On a linear stage, a thin steel sealing strip is lifted round the carriage's wing. This part covers the strip on one ramp. Measure x from the carriage's middle, y from the stage's centreline and z from its mounting face, in mm. The strip spans z 64.8 to 90.2. Its outer face runs at y 137.15 up to x 66, then down a 20 degree ramp with 70 radii to y 125.15 at x 124, where magnets hold it on the housing. Above lies the wing, underside at z 93.2, spanning y 126.5 to 141 and ending at x 119.5. The carriage offers M3 threads from below at z 64.3, at x 46 and 66, y 131. A metal cover ends at x 40, and the fixed housing's skin is at y 125.5. The strip may brush the part at 1,124 mm/s and must not be scratched. Yearly need: 800.

Because the strip may touch it at speed, the guide is acetal, which slides dry and is softer than the steel. It is milled from bar; the strip's curve is one pass of the cutter, and no mould has to be paid for.

The inside follows the strip's path with 0.6 mm of room, so contact is occasional. On the flat this leaves an outer wall of 3.25 mm. Towards the tail the wall thickens as the strip returns to the housing, and ends as a full block. Its inside runs straight, so the room there grows to 1.1 mm; it keeps the strip from standing off further.

Outside, the guide repeats the wing's outline, with 0.3 mm seams to the wing and to the metal cover. It stays 1.0 mm off the housing's skin, which a 2.5 mm probe cannot enter.

A foot 6.3 mm thick reaches under the strip to the carriage. Two M3 screws enter from below, their heads sunk 3.2 mm.

The model, in OpenSCAD:

```openscad
// Right guide. Covers the strip on the ramp, and lays it back on the magnets.

$fn = 96;

CLEARANCE_3 = 3.4;  // M3 screw
COUNTERBORE_3 = 6;
BASE_L = 590;
HALF = 125;  // half the base's width, and the plane on which the strips lie
// the strip's way round a wing
RAMP_RISE = 12;
RAMP_FLAT = 66;
RAMP_R = 70;
RAMP_ANGLE = 20;
WING_L = 239;
WING_Y = [126.5, 141];
WING_Z = 93.2;
NOSE_R = 10;
HEEL_R = 2;
RISER_Z = 64.3;
GUIDE_Z = 58;
CENTRE_L = 80;
SEAM = 0.3;
GUIDE_ROOM = 0.75;
GUIDE_SINK = 3.2;
GUIDE_SCREW_X = [46, 66];
GUIDE_SCREW_Y = 131;
ARC_STEPS = 24;  // facets in each rounded corner
EPS = 0.01;

function xy(p) = [p[0], p[1]];
function unit(v) = v / norm(v);

function both_sides(half) = concat(half, [
    for (i = [len(half) - 1 : -1 : 0])
        [for (j = [0 : len(half[i]) - 1]) j == 0 ? -half[i][j] : half[i][j]]
]);

// The arc of radius r that rounds corner p, between its neighbours a and b.
function rounded(a, p, b, r) =
    let (
        u = unit(a - p),
        v = unit(b - p),
        half = acos(u * v) / 2,
        centre = p + unit(u + v) * r / sin(half),
        start = p + u * r / tan(half) - centre,
        from = atan2(start[1], start[0]),
        sweep = -sign(cross(u, v)) * (180 - 2 * half)
    )
    [for (i = [0 : ARC_STEPS])
        let (t = from + sweep * i / ARC_STEPS)
        centre + r * [cos(t), sin(t)]];

// A polygon; a third number rounds that corner.
module outline(points) {
    n = len(points);
    polygon([
        for (i = [0 : n - 1])
            let (p = points[i])
            each len(p) == 3
                ? rounded(xy(points[(i + n - 1) % n]), xy(p), xy(points[(i + 1) % n]), p[2])
                : [p]
    ]);
}

// A flat-bottomed hole, up from the guide's underside.
module sink(d, depth) {
    translate([0, 0, -EPS])
        cylinder(d = d, h = depth + EPS);
}

// Seen from above: all that lies between the stage's middle and the strip's path, moved outward by room.
module strip_way(room) {
    crest = RAMP_FLAT + (RAMP_R + room) * tan(RAMP_ANGLE / 2);
    foot = crest + RAMP_RISE / tan(RAMP_ANGLE);
    outline(both_sides([
        [BASE_L, 0],
        [BASE_L, HALF + room],
        [foot, HALF + room, RAMP_R - room],
        [crest, HALF + RAMP_RISE + room, RAMP_R + room]
    ]));
}

module guide_plan() {
    outline([
        [CENTRE_L / 2 + SEAM, WING_Y[0]],
        [WING_L / 2, WING_Y[0], HEEL_R],
        [WING_L / 2, WING_Y[1], NOSE_R],
        [CENTRE_L / 2 + SEAM, WING_Y[1]]
    ]);
}

module guide() {
    difference() {
        translate([0, 0, GUIDE_Z])
            linear_extrude(height = WING_Z - SEAM - GUIDE_Z)
                guide_plan();
        translate([0, 0, RISER_Z])
            linear_extrude(height = WING_Z)
                strip_way(GUIDE_ROOM);
        for (x = GUIDE_SCREW_X)
            translate([x, GUIDE_SCREW_Y, GUIDE_Z]) {
                sink(CLEARANCE_3, RISER_Z - GUIDE_Z + EPS);
                sink(COUNTERBORE_3, GUIDE_SINK);
            }
    }
}

guide();
```
